Driven by a 2.5 mm round belt, this pulley turns the bent crank of a bought music movement at 1.05 to 1.25 times the speed of a driving pulley whose belt line is 35.5 mm across. It runs on a flanged bronze bush, 8 mm outside and 10 mm long with an 11 x 1.5 mm flange on the wall side, where the wall is 6.5 mm from the belt's mid-plane; on the other side the movement's crank tip, 5.4 mm across and at 9.5 mm radius, reaches to 1 mm short of that plane and may run up to 0.8 mm out of line. The movement takes up to 10 N mm, a radius of 23 mm is free all round, a retaining washer will face the bush's inner end, and 1,500 a year are needed.

A 29 mm groove root puts the cord on a 31.5 mm line, so the pulley turns 35.5 / 31.5 = 1.13 times as fast as its driver. The rim is 34 mm across, and the 3 mm groove has lips of 2.5 mm.

The width is 8 mm. With its 1.5 mm flange outside, the 10 mm bush then stands 0.5 mm out of the inner face, so the washer rubs on bronze and not on wood. The bore is 8.1 mm, for gluing the bush in.

A radial slot, 7.2 x 6.5 mm, takes the crank tip. It gives 0.9 mm of radial freedom each way, enough for the misalignment. At 4 mm deep it clears the tip's end by 1 mm. About 1.4 mm of wood remains to the groove and 1.8 mm to the bore, enough for a drive of 10 / 9.5 = 1 N.

It is turned and bored from walnut bar, and the slot is routed afterwards.

The part in CadQuery (millimetres):

```python
"""Lower pulley."""

import cadquery as cq

GLUE = 0.1  # play of a glued peg
EASE = 0.5  # sanded edges
PULLEY_W = 8
LOWER_D = 34
BELT_GROOVE = 3
LOWER_ROOT = 29
BUSH_D = 8
DRIVE_W, DRIVE_L, DRIVE_DEPTH = 6.5, 7.2, 4  # a radial slot takes the movement's crank, up to 0.9 out of line
WORM_CRANK = 9.5


def wheel(diameter, width, groove, root):
    """A disc about z = 0, with a round-bottomed groove."""
    disc = cq.Workplane("XY").circle(diameter / 2).extrude(width / 2, both=True).edges("%CIRCLE").fillet(EASE)
    belt = (
        cq.Workplane("XZ")
        .moveTo((root + diameter) / 2, 0)
        .slot2D(diameter, groove)
        .revolve(360, (0, 0, 0), (0, 1, 0))
    )
    return disc.cut(belt)


drive = (
    cq.Workplane("XY", origin=(WORM_CRANK, 0, -PULLEY_W / 2))
    .slot2D(DRIVE_L, DRIVE_W)
    .extrude(DRIVE_DEPTH)
)

result = (
    wheel(LOWER_D, PULLEY_W, BELT_GROOVE, LOWER_ROOT)
    .faces(">Z")
    .workplane(origin=(0, 0, 0))
    .hole(BUSH_D + GLUE)
    .cut(drive)
)
```
